- Carries the two rear thrusters of an underwater inspection vehicle on the flat rear cap of its pressure hull.
- Datum: centre of the cap's face; x right, y aft, z up.
- Cap: 116 mm across, with M3 screws at x ±54, z 0 and at x ±9, z 53.5. Cable fittings fill the face's upper half out to a radius of 44 mm, the lower half to 46.5 mm.
- Each thruster has a flat foot, 27 mm long fore and aft, that stands on this part from above. Its middle screw is at x ±54.5, y 27.2, z -13.6. Two more M3 screws lie 7 mm either side, fore and aft. The seat under the foot looks up, tilted 25° outward and 8° forward.
- Thrust: 30 N either way, square to the foot, 64 mm outboard of its middle screw.
- Fresh and sea water; 1,000 a year.

Two tilted feet have to be tied to one flat cap, around a crowd of cable fittings. A horseshoe does this in one piece. Its inner radius of 48 mm clears the upper fittings by 4 mm, and it uses the cap's own four upper screws.

A tab 18 mm wide is bent aft under each foot by 98°; the 8° past square gives the forward tilt. The outward tilt comes from the direction of the bend line, so one bend per side sets both angles.

The sheet is 5 mm 5052-H32, which bends on a 6.5 mm inside radius and gives the feet's M3 screws 5 mm of thread without nuts. Thrust twists a tab with 30 × 64 = 1,920 N mm, about 15 MPa in an 18 x 5 section.

Laser cutting and bending need no dedicated tool at 1,000 a year. All holes are made in a jig after bending, so bend error doesn't shift the feet along their seats. It still tilts them: each degree of bend error is a degree of forward tilt, and moves the middle screw up or down by about 0.4 mm. Hard anodising guards it against the sea.

The model, in OpenSCAD:

```openscad
/*
Rear frame.

The solid's origin is on the horseshoe's aft face, 5 mm aft of the cap's face; x right, y up, z forward.
REAR_AT, HULL_Y and REAR_FACE are in the vehicle's frame: y aft from its nose, z up from the cap's axis. The cap's face is at y 344 there.
*/

$fn = 96;
eps = 0.01;

SIDES = [1, -1];
CLEAR_3 = 3.4;  // ISO 273 medium
REAR_AT = [110, 372, -46];
REAR_CANT = 25;
REAR_LEAN = 8;
DUCT_CROWN = 6;
FOOT_W = 27;
FOOT_SCREW = 3;
FOOT_SCREW_R = 64;
FOOT_PITCH = 7;
HULL_Y = 116;
HULL_L = 220;
CAP_T = 8;
CAP_SCREWS = [[54, 0], [-54, 0], [9, 53.5], [-9, 53.5]];  // the four that also hold a frame
REAR_FACE = HULL_Y + HULL_L + CAP_T;
FRAME_T = 5;
FRAME_BEND_R = 6.5;
FRAME_IN = 48;
FRAME_OUT = 59.5;
FRAME_TAB_W = 18;
FRAME_TAB_R = 60.5;

function polar(r, angle) = r * [cos(angle), sin(angle)];

// The right thruster's foot, in the frame's axes
foot = [REAR_AT[0], REAR_AT[2], REAR_FACE + FRAME_T - REAR_AT[1]];
up = [sin(REAR_CANT) * cos(REAR_LEAN), cos(REAR_CANT) * cos(REAR_LEAN), sin(REAR_LEAN)];
middle = foot + FRAME_TAB_R * [-cos(REAR_CANT), sin(REAR_CANT), 0] + DUCT_CROWN * up;

// The right tab: where its bend begins, the way it points, and the flat that follows it
angle = 90 + REAR_LEAN;
turn = -90 - REAR_CANT;
heading = polar(1, turn);
setback = FRAME_BEND_R * tan(angle / 2);
drop = -middle[2] / sin(angle);
at = [middle[0], middle[1]] - heading * (drop * cos(angle) + setback);
reach = drop - setback;  // from the bend's end to the foot's middle

module tongue(length, width, r) {
    hull() {
        translate([-eps, -width / 2])
            square([1, width]);
        for (s = SIDES)
            translate([length - r, s * (width / 2 - r)])
                circle(r);
    }
}

module leaf() {
    difference() {
        tongue(reach + FOOT_W / 2, FRAME_TAB_W, 3);
        for (k = [-1, 0, 1])
            translate([reach + k * FOOT_PITCH, FRAME_TAB_R - FOOT_SCREW_R])
                circle(d = FOOT_SCREW);
    }
}

// A tab bent aft under the right thruster's foot
module tab() {
    translate([at[0], at[1], -FRAME_BEND_R])
        rotate([0, 0, turn]) {
            rotate([-90, -90, 0])
                rotate_extrude(angle = angle)
                    translate([FRAME_BEND_R, -FRAME_TAB_W / 2])
                        square([FRAME_T, FRAME_TAB_W]);
            rotate([0, angle, 0])
                translate([0, 0, FRAME_BEND_R])
                    linear_extrude(FRAME_T)
                        leaf();
        }
}

module leg() {
    across = [-heading[1], heading[0]] * FRAME_TAB_W / 2;
    polygon([
        at - across - heading * 3,
        at - across + heading * eps,
        at + across + heading * eps,
        at + across - heading * 3,
        polar(FRAME_OUT - 0.3, 90 - 68),
        polar(FRAME_IN + 1, 90 - 80),
        [FRAME_IN, 0],
        [FRAME_IN, -6]
    ]);
}

// A horseshoe on a cap's upper four screws
module horseshoe() {
    difference() {
        union() {
            difference() {
                circle(FRAME_OUT, $fn = 240);
                circle(FRAME_IN, $fn = 240);
                translate([-100, -100])
                    square([200, 100]);
            }
            for (s = SIDES)
                mirror([s < 0 ? 1 : 0, 0])
                    leg();
        }
        for (p = CAP_SCREWS)
            translate(p)
                circle(d = CLEAR_3);
    }
}

union() {
    linear_extrude(FRAME_T)
        horseshoe();
    for (s = SIDES)
        mirror([s < 0 ? 1 : 0, 0, 0])
            tab();
}
```
